- A robot's cast aluminium arm is bolted to its elbow reducer by 21 M12 cap screws of class 12.9, each tightened to 60 kN. This piece lies under their heads and protects the casting.
- Datum: the elbow's axis, and the milled floor of the arm's dish.
- Screws: three like groups, 120° apart. Each has four at radius 112 mm, 8 and 24° either side of the group's middle, and three at radius 88 mm, at the middle and 18° either side.
- Heads: 18 mm across.
- Outside: the dish floor is 248 mm across.
- Inside: a round cover of 128 mm, screwed to the same floor, which must come off by itself.
- The casting should see no more than about 150 MPa.
- 300 a year; washed down.

Under an 18 mm head with a 13.5 mm hole there are only 111 mm² of seat. 60 kN would press on it with 540 MPa, far too much for cast aluminium. One steel ring for all the screws spreads that, and it can't be left out at a single screw as loose washers can.

The ring is S355, 6 mm thick. Through that thickness the pressure widens toward 30 mm. The rims and the neighbouring screws' circles trim this, and about 460 mm² remain a screw, or 130 MPa.

The outside is 246 mm, 1 mm clear of the dish all round, and reaches 2 mm past the outer heads. The bore is 150 mm: 4 mm inside the inner heads, and 11 mm clear of the cover.

It is laser-cut, and its 21 holes are drilled in a jig. The paint stops short of the underside and the screws' seats, because paint there would creep and lose preload. Left open, these bare faces would take in wash water, and steel and aluminium would corrode each other. So once the screws are tight, both rims and all 21 heads get a bead of neutral-curing sealant, which round the heads also covers the bare edge of each seat. Outside, it fills the 1 mm gap to the dish. At the bore it is at most 5 mm wide, which leaves 6 mm to the cover, so that this still comes off by itself. Where a screw has been turned again, the bead is renewed.

The part in CadQuery (millimetres):

```python
"""Bolt ring."""

import math
import cadquery as cq


def polar(radius, angle):
    return radius * math.cos(math.radians(angle)), radius * math.sin(math.radians(angle))


CLEARANCE = {3: 3.4, 4: 4.5, 5: 5.5, 6: 6.6, 8: 9, 10: 11, 12: 13.5, 16: 17.5, 20: 22, 24: 26}

ELBOW_BOLTS = [polar(r, group + a) for group in (60, 180, 300) for r, angles in ((112, (-24, -8, 8, 24)), (88, (-18, 0, 18))) for a in angles]

BOLT_RING = (150, 246, 6)  # bore, outside, thickness; both rims and the screws' heads are sealed once the screws are tight

bore, outside, thickness = BOLT_RING
result = (
    cq.Workplane("XY")
    .circle(outside / 2)
    .circle(bore / 2)
    .extrude(thickness)
    .faces(">Z")
    .workplane(origin=(0, 0, thickness))
    .pushPoints(ELBOW_BOLTS)
    .hole(CLEARANCE[12])
)
```
